Four of these form the mast that carries a serving robot's shoulders, head and tray. A year's build takes 240.

They stand at the corners of a 56 mm square, between a 5 mm deck below and an 8 mm plate above, 790 mm apart. Deck and plate have a 5.5 mm hole on each upright's axis, reached from outside.

Plates, a computer, covers and the shoulder frame fasten to the mast's four outer sides with M4 screws, anywhere from 26 to 750 mm above the deck. Some are set to height by a gauge during assembly, so their places can't be fixed beforehand. A skirt with a 79 mm square opening, its corners rounded to 3.5 mm, must slide down over all four.

If a guest leans on the tray, one upright takes about 700 N along its length, in either direction.

Fixings that find their height only at assembly call for a slot instead of drilled holes. Slotted aluminium profile, 20 x 20 mm, has one along every face for M4 nuts, so the only work left is to saw it to 790 mm and tap its ends.

Four of them on a 56 mm square measure 76 mm over their faces. That passes the 79 mm opening with 1.5 mm on each side.

The core is tapped M5, 18 mm deep, at both ends. An M5 x 20 screw through deck or plate then holds by 15 or 12 mm. The pull of 700 N puts about 50 MPa on the screw's 14 mm2, and only 4 MPa on the profile's 180 mm2. The joint is the weak place, and it is still lightly loaded.

CAD program (CadQuery, mm):

```python
"""Upright."""

import cadquery as cq

DECK_Z = 68
DECK_T = 6
MID_T = 4
PLATE_T = 5
PILLAR_L = 126
DECK_TOP = DECK_Z + DECK_T
MID_Z = DECK_TOP + PILLAR_L
MID_TOP = MID_Z + MID_T
TOP_Z = MID_TOP + PILLAR_L
TOP_TOP = TOP_Z + PLATE_T
PROFILE = 20
MAST_TOP = 1125
SLOT_W, SLOT_LIP, SLOT_DEEP = 5.2, 1.8, 6.5  # 20 x 20 profile, slot 5
PITCH = {3: 0.5, 4: 0.7, 5: 0.8, 6: 1, 8: 1.25, 10: 1.5}


def profile_corners():
    """Outline of the 20 x 20 profile with its four slots."""
    face, lip, floor, rib = PROFILE / 2, PROFILE / 2 - SLOT_LIP, PROFILE / 2 - SLOT_DEEP, 1.1
    half = [(floor, floor - rib), (6.6, 6.6 - rib), (lip, 6.6 - rib), (lip, SLOT_W / 2), (face, SLOT_W / 2), (face, face - 0.8)]
    side = [(x, -y) for x, y in half[::-1]] + half
    return [(x * c - y * s, x * s + y * c) for c, s in ((1, 0), (0, 1), (-1, 0), (0, -1)) for x, y in side]


UPRIGHT_L, UPRIGHT_THREAD = MAST_TOP - TOP_TOP, 18

result = (
    cq.Workplane("XY")
    .polyline(profile_corners())
    .close()
    .moveTo(0, 0)
    .circle((5 - PITCH[5]) / 2)
    .extrude(UPRIGHT_L)
    .faces("<Z")
    .workplane(origin=(0, 0, 0))
    .hole(5, UPRIGHT_THREAD)
    .faces(">Z")
    .workplane(origin=(0, 0, UPRIGHT_L))
    .hole(5, UPRIGHT_THREAD)
)
```
